- Joins one coil end, or on the common terminal the ends of both coils, to one outgoing lead inside a potted solenoid; three per unit, so 150,000 a year.
- Datum: the seat on a plastic coil former. A 1.485 mm hole goes 2 mm into it.
- Coil end: enamelled copper, 0.8 mm or 0.265 mm, on the common terminal one of each, to be wrapped and soldered next to the seat.
- Lead: 2.5 mm² strands, 3 mm over its insulation, arriving straight from behind.
- A steel end disc lies from 3.5 to 6.5 mm behind the seat. The terminal passes it inside a rubber grommet, through the same 2.7 mm hole that grips the lead.
- Nearest neighbour: 4.2 mm, centre to centre.
- Current: 38 A for 1.5 seconds at each start; 0.5 A continuous.
- Windings up to 150 °C.

Two joints in line suggest a stepped pin: a thin shank for the coil wire and a socket for the lead. At 150,000 a year it is cold headed from C260 brass, then tinned for soldering.

The shank is 1.5 mm. Two millimetres press into the former, and 2.5 mm stay free, enough for two turns of the 0.8 mm wire, which lie three wires wide where they begin and end, 2.4 mm. On the common terminal the 0.8 mm wire gets only one turn, 1.6 mm wide, and the 0.265 mm wire two beside it, 0.8 mm wide, again 2.4 mm in all. At 38 A the shank carries 22 A/mm², which warms it by only about 14 K in the 1.5 seconds that it lasts. Its end is tapered to find the hole. A smooth shank would grip by only 0.015 mm, less than a moulded hole varies by. So the 2 mm that press in have a straight knurl, rolled on before tinning, 1.55 mm over its crests. It bites by 0.065 mm, and still by 0.035 mm in a hole moulded 0.03 mm too wide. Its 16 grooves, 0.1 mm deep, have room for the plastic that the crests push aside.

The socket is 4.5 mm long with a 2.2 mm bore, 3.5 mm deep, for the 2.5 mm² strands. Its outside is 3 mm, the same as the lead's insulation, so one straight grommet hole grips both. That leaves 1.2 mm between neighbouring sockets for the rubber. The socket ends 0.5 mm behind the disc, so the soldered joint stays inside the grommet. The grommet is slid down the lead after soldering and meets the socket's open end first, so the lead is stripped by 3.5 mm and its insulation butts on the socket, which leaves the rubber no step to climb. A bevel at the shoulder spares the rubber a sharp edge there.

CAD program (CadQuery, mm):

```python
"""Terminal pin. z = 0 is the socket's shoulder and z runs toward the coil; the former's seat is at z = 2.5."""

import cadquery as cq

SLIP = 0.1  # the taper at the shank's tip is twice this, in radius and in length
LEAD_IN = 0.4
TERMINAL_D = 1.5
TERMINAL_L, TERMINAL_IN = 4.5, 2  # whole shank, and its knurled end that presses into the former
KNURL_D, KNURL_DEPTH, KNURL_GROOVES = 1.55, 0.1, 16
SOCKET_D, SOCKET_BORE, SOCKET_L, SOCKET_FLOOR = 3, 2.2, 4.5, 1


def half_section(points):
    """Half of a round piece's section, as (radius, z)."""
    return cq.Workplane("XZ").polyline(points).close()


def terminal_section():
    """The winding's end is wrapped and soldered on the shank; the lead's strands are soldered in the socket."""
    r, crest, outer, bore = TERMINAL_D / 2, KNURL_D / 2, SOCKET_D / 2, SOCKET_BORE / 2
    seat = TERMINAL_L - TERMINAL_IN
    return [(0, -SOCKET_FLOOR), (bore, -SOCKET_FLOOR), (bore, -SOCKET_L), (outer, -SOCKET_L), (outer, -LEAD_IN), (r, 0),
            (r, seat), (crest, seat), (crest, TERMINAL_L - 2 * SLIP), (crest - 2 * SLIP, TERMINAL_L), (0, TERMINAL_L)]


def knurl_grooves():
    """Straight V-grooves from the former's seat to the tip; the crests stand between them."""
    return (cq.Workplane("XY", origin=(0, 0, TERMINAL_L - TERMINAL_IN))
            .polarArray(KNURL_D / 2, 180 / KNURL_GROOVES, 360, KNURL_GROOVES)
            .polygon(4, 2 * KNURL_DEPTH).extrude(TERMINAL_IN))


terminal = half_section(terminal_section()).revolve(360, (0, 0, 0), (0, 1, 0)).cut(knurl_grooves())

result = terminal
```
